The left side of a cart's electronics box is open so that its battery can slide out, and a removable wall must close it; this is a face that staff see and cleaners wipe, and feet and trolleys knock it. The opening is 290 mm long and 77 mm high from the box's underside to a rail whose outer face is flush with the box and runs on 40 mm further up. The wall is carried by two brackets on the box's floor, each offering two 4.5 mm holes 16 mm apart, centred 122 mm either side of the middle and 15 mm above the underside, and a 150 x 20 mm foam pad on its inside steadies the battery; 100 a year are needed.

A flat plate closes the opening, and what matters is that nothing shows outside. The brackets are therefore fixed to studs with concealed heads, pressed into blind holes from the inside. The holes are 7.4 mm across and 1.9 deep, and in 3 mm sheet they leave a skin of 1.1 mm. In 2 mm sheet only 0.1 would remain, and each head would show.

At 308 x 98 mm the plate overlaps the opening by 9 mm at each end and the rail by 21 mm, so the joints are covered without close fitting. The corners are rounded to 8 mm for the sake of shins and cloths.

The sheet is 5052, laser-cut, milled for the four studs and powder coated. The blind holes need a flat-ended cutter: a common 7.4 mm drill has a point 2.2 mm long, which would break through the 1.1 mm skin. The foam pad is bonded to the plain inside face.

CAD program (build123d, mm):

```python
"""Side plate."""

from build123d import *

PANEL_FIT = 0.4  # round a switch or socket in a coated or printed panel
FLOOR = 75
SHEET_T = 2
SIDE_L, SIDE_H, SIDE_T, SIDE_R = 308, 98, 3, 8
SIDE_STUD_HEAD = (7.4, 1.9)
ANGLE_HOLE = 13
ANGLE_PITCH = 16
ANGLE_X = 122
SIDE_STUDS = [(sx * ANGLE_X + k * ANGLE_PITCH / 2, SHEET_T + ANGLE_HOLE) for sx in (-1, 1) for k in (-1, 1)]
DOWN = (Align.CENTER, Align.CENTER, Align.MAX)
fittings = []

with BuildPart() as plate:
    with BuildSketch():
        RectangleRounded(SIDE_L, SIDE_H, SIDE_R, align=(Align.CENTER, Align.MIN))
        for (x, z), d in fittings:
            with Locations((x, z - FLOOR)):
                Circle((d + PANEL_FIT) / 2, mode=Mode.SUBTRACT)
    extrude(amount=SIDE_T)
    with Locations(*[(x, z, SIDE_T) for x, z in SIDE_STUDS]):
        Cylinder(SIDE_STUD_HEAD[0] / 2, SIDE_STUD_HEAD[1], align=DOWN, mode=Mode.SUBTRACT)

result = plate.part
```
